- Separates cables from grease in a robot's hollow elbow joint.
- Datum: the reducer's output face, z positive into the reducer.
- It is fixed in the output's bore, 30 mm across, from z = 0 to 20.
- Round it, with a 34 mm bore, turn the reducer's input and its gear at up to 1,470 rpm.
- A 30 × 47 × 7 mm lip seal in the housing runs on it from z = 112.5 to 119.5, at up to 215°/s.
- Inside pass cables of 10, 7 and 3 mm, in a plastic sleeve of 24.6 mm outside diameter.
- No room for screws. 400 a year.

The tube turns with the output, and the seal rubs on it at only 3.75 rad/s × 15 mm = 56 mm/s. C45 is enough for that without hardening, but a plain turned surface isn't: its fine spiral pumps grease under the lip, and its ridges wear the lip. So from z = 110 to 120 the tube is plunge-ground to Ra 0.2 to 0.8 µm. It is then pressed in from the input's side, through the 34 mm bores, so that this land isn't dragged through the press fit.

It is 30.03 mm outside from chamfer to chamfer. In the output's 30 mm bore that makes a press fit 20 mm long, which needs no screws, and at the far end it suits the 30 mm seal. Round the rest it leaves 2 mm to the fast input.

The wall is 2.5 mm, so the bore is 25 mm and the 24.6 mm sleeve slides in. A length of 124 mm carries the tube 4.5 mm past the seal. Both edges at z = 0 are chamfered 0.8 mm, so that the tube starts straight in its bore. For the seal that would be too little: the tube enters against the lip, and its end would still be 28.4 mm across, where a 30 mm seal wants 27.5 mm or less and a slope of 15 to 30°, or the tube can cut the lip. So the outer edge at z = 124 has a chamfer 1.3 mm deep and 3.5 mm long, which makes the end 27.4 mm across, slopes at 20° and starts 1 mm past the seal. The bore's edge there is chamfered only 0.3 mm, which leaves a ring 0.9 mm wide to press on; 0.8 mm would leave 0.4 mm.

The model, in FreeCAD, has these chamfers, and gives the grinding and the side to press from in a comment:

```python
"""Elbow cable tube."""

import FreeCAD as App
import Part
from FreeCAD import Vector

PRESS = 0.03  # a pressed shaft is this much over its hole
TUBE_D = 30
OUTPUT_2_Y = -154
MOTOR_3_Y = -32
SEAL_ENTRY = (1.3, 3.5)  # chamfer that opens the seal's lip: depth, length


def chamfered(profile):
    """A turned profile (diameter, z) or (diameter, z, chamfer) as corners (radius, 0, z)."""
    points, corners = [Vector(p[0] / 2, 0, p[1]) for p in profile], []
    for k, p in enumerate(points):
        ends = (points[k - 1], points[(k + 1) % len(points)])
        corners += [p + (q - p).normalize() * profile[k][2] for q in ends] if len(profile[k]) > 2 else [p]
    return corners


def turned(profile):
    corners = chamfered(profile)
    face = Part.Face(Part.makePolygon(corners + corners[:1]))
    return face.revolve(Vector(0, 0, 0), Vector(0, 0, 1), 360)


def tube_profile(tube_d, length, wall):
    bore, outside, (depth, run) = tube_d - 2 * wall, tube_d + PRESS, SEAL_ENTRY
    return [(bore, 0, 0.8), (outside, 0, 0.8), (outside, length - run), (outside - 2 * depth, length), (bore, length, 0.3)]


# Plunge-ground to Ra 0.2 to 0.8 from z = 110 to 120, for the lip seal; pressed in from the input's side, with z = 0 first
ELBOW_TUBE = tube_profile(TUBE_D, MOTOR_3_Y + 2 - OUTPUT_2_Y, 2.5)

result = turned(ELBOW_TUBE)
Part.show(result)
```
